A neutral bar passes from bay to bay of a meter cabinet through a notch in each dividing wall, and once the bar is in, the open part of the notch in front of it has to be shut. Take x from the gutter's centre line, y from the notch's centre and z from the inside of the cabinet's back: the wall lies at x = 3 to 4.5 mm, and its front edge is turned over into a flange that reaches to x = -13 at z = 129.5 to 131, on which the gutter rests; the notch runs through wall and flange, is 34 mm wide and open to the front, and the earthed bar fills z = 60 to 70. The gutter goes on last and carries this part on its flat back, which is 28 mm wide at z = 131 with 3.5 mm corner radii; its top edge, 597 mm higher, is hooked in first and the rest swings home. Behind the covers it sees damp but no load, and 10,000 are needed a year.

The notch must stay open until the bar is laid in, so its cover arrives with the gutter. It is a plain angle of 1.5 mm galvanised steel, sheared from strip and formed on a multi-slide, which suits 10,000 small pieces a year.

One leg is spot welded flat to the gutter's back and ends where the gutter's corner radius begins. It lies within the notch, so the piece is 32 mm wide, 1 mm less than the notch at each side.

The other leg reaches 60 mm back and stops 1 mm short of the bar. It hangs beside the wall, 0.6 mm clear, and not in the notch. As the gutter swings in, the leg's tip drifts along the notch by about 60 x 0.1 - 597 x 0.005 = 3 mm. With only 1 mm of play, a leg in the wall's own plane would jam.

The model, in build123d:

```python
"""Notch cover. Welded to the gutter's back, it shuts the divider's notch over the neutral bus"""

from build123d import *

SHEET = 1.5
BEND = 2
PLAY = 0.3
HALF = SHEET / 2
CORNER = BEND + SHEET
GAP = 6
DIVIDER_X = GAP / 2 + HALF
GUTTER_W = 28
GUTTER_H = 131
BREAKER_BRIDGE_H = 60
BAR_W = 30
BAR_T = 10
NOTCH_W = BAR_W + 4
ACROSS = {"x": (Plane.YZ, Vector(1, 0, 0)), "y": (Plane.XZ, Vector(0, 1, 0)), "z": (Plane.XY, Vector(0, 0, 1))}


def prism(sketch, axis, start, end, mode=Mode.ADD):
    """A sketch in the two other coordinates, extruded along the axis."""
    plane, way = ACROSS[axis]
    extrude(Pos(way * start) * (plane * sketch), end - start, dir=way, mode=mode)


def rounded(points, r):
    """The edges of a polyline whose corners are arcs of radius r."""
    points = [Vector(p) for p in points]
    ends = [points[0]]
    with BuildLine() as path:
        for before, corner, after in zip(points, points[1:], points[2:]):
            a, b = (corner - before).normalized(), (after - corner).normalized()
            setback = r * (a - b).length / (a + b).length
            Line(ends[-1], corner - a * setback)
            ends.append(corner + b * setback)
            TangentArc(corner - a * setback, ends[-1], tangent=a)
        Line(ends[-1], points[-1])
    return path.edges()


def strip(edges, axis, start, end, t):
    """Sheet of thickness t about a centre line."""
    with BuildSketch() as section:
        trace(edges, t)
    prism(section.sketch, axis, start, end)


def fold(points, axis, start, end, t=SHEET, r=BEND):
    """Bent sheet through the corners of its centre line."""
    strip(rounded(points, r + t / 2), axis, start, end, t)


leg = DIVIDER_X + SHEET + 2 * PLAY
with BuildPart() as cover:
    fold([(CORNER - GUTTER_W / 2, GUTTER_H - HALF), (leg, GUTTER_H - HALF), (leg, BREAKER_BRIDGE_H + BAR_T + 1)], "y", 1 - NOTCH_W / 2, NOTCH_W / 2 - 1)

result = cover.part
```
